Design the rotating axle that joins a pair of road wheels under a tracked machine of 800 kg; it turns in two 6204 bearings (20 × 47 × 14) whose outer faces lie 25 mm either side of the axle's middle. A wheel with a 20 mm bore and a 67 mm long hub sits against each bearing's inner ring, its tread centred 55 mm from the middle, and a 10 mm high M20 × 1.5 nut has to hold it. On a ridge one axle may carry half of the machine, 3,900 N over both wheels, in mud and water; we need 2,400 a year.

Each nut should clamp wheel hub and inner ring in one stack, so the axle needs something in the middle to clamp against. I leave a 25 mm collar, 22 mm long, that fills the space between the bearings. No spacers or circlips are needed.

On a ridge each wheel carries 1,950 N, 37 mm outside its bearing's centre: 72 N m on a 20 mm section, or 92 MPa. In ordinary running, with the weight spread over eight axles, it is about a quarter of that. But the axle turns under its load, so the bending reverses at every turn, and it is at its full height in the collar's two corners. In square corners the stress would peak at three times 92 MPa or more, about 280, and untreated C45 lasts up to about 250. So both corners have a 0.6 mm fillet, which the bearings' own 1 mm corners clear. The peak is then 2.1 × 92 = 193 MPa, and C45 bright bar, turned, takes this without heat treatment.

The bearing seats are 20.012 mm, a tight fit, because the load turns relative to the inner rings. They stop 1 mm short of the bearings' outer faces, and outside them the axle is thinner, 19.97 mm, so that bearings and wheels slide on freely up to their places. A plain 20.00 mm would miss this: a 6204's bore is 19.990 to 20.000 mm, so a bearing would bind by up to 0.01 mm all along the end. The length is 212 mm: the nuts end at 102 mm from the middle and 4 mm of the M20 × 1.5 thread shows. Both ends are alike, so it fits either way round.

CAD program (CadQuery, mm):

```python
"""Roller axle."""

import cadquery as cq

EDGE = 0.5
SLIP = 0.03
SNUG = 0.012
SEAT_FILLET = 0.6  # in the collar's corners, where the bending reverses at every turn
BEARINGS = {"6204 NR": (20, 47, 14)}
BEARING_SPAN = 25
ROLLER_AXLE_HALF = 106


def wheel_axle(half):
    """Seats for two 6204 bearings, and M20 x 1.5 at both ends."""
    shoulder = BEARING_SPAN - BEARINGS["6204 NR"][2]
    seat_end = BEARING_SPAN - 1
    thread, seat, collar = (20 - SLIP) / 2, (20 + SNUG) / 2, 25 / 2
    profile = [
        (0, -half),
        (thread, -half),
        (thread, -seat_end - EDGE),  # a seat's lead-in
        (seat, -seat_end),
        (seat, -shoulder),
        (collar, -shoulder),
        (collar, shoulder),
        (seat, shoulder),
        (seat, seat_end),
        (thread, seat_end + EDGE),
        (thread, half),
        (0, half),
    ]
    return (
        cq.Workplane("XZ")
        .polyline(profile)
        .close()
        .revolve(360, (0, 0, 0), (0, 1, 0))
        .edges("%CIRCLE")
        .filter(lambda e: abs(abs(e.Center().z) - shoulder) < 0.01 and e.radius() < collar - 1)
        .fillet(SEAT_FILLET)
        .edges(cq.selectors.RadiusNthSelector(-1))
        .chamfer(EDGE)
        .faces("<Z or >Z")
        .edges()
        .chamfer(EDGE)
    )


result = wheel_axle(ROLLER_AXLE_HALF)
```
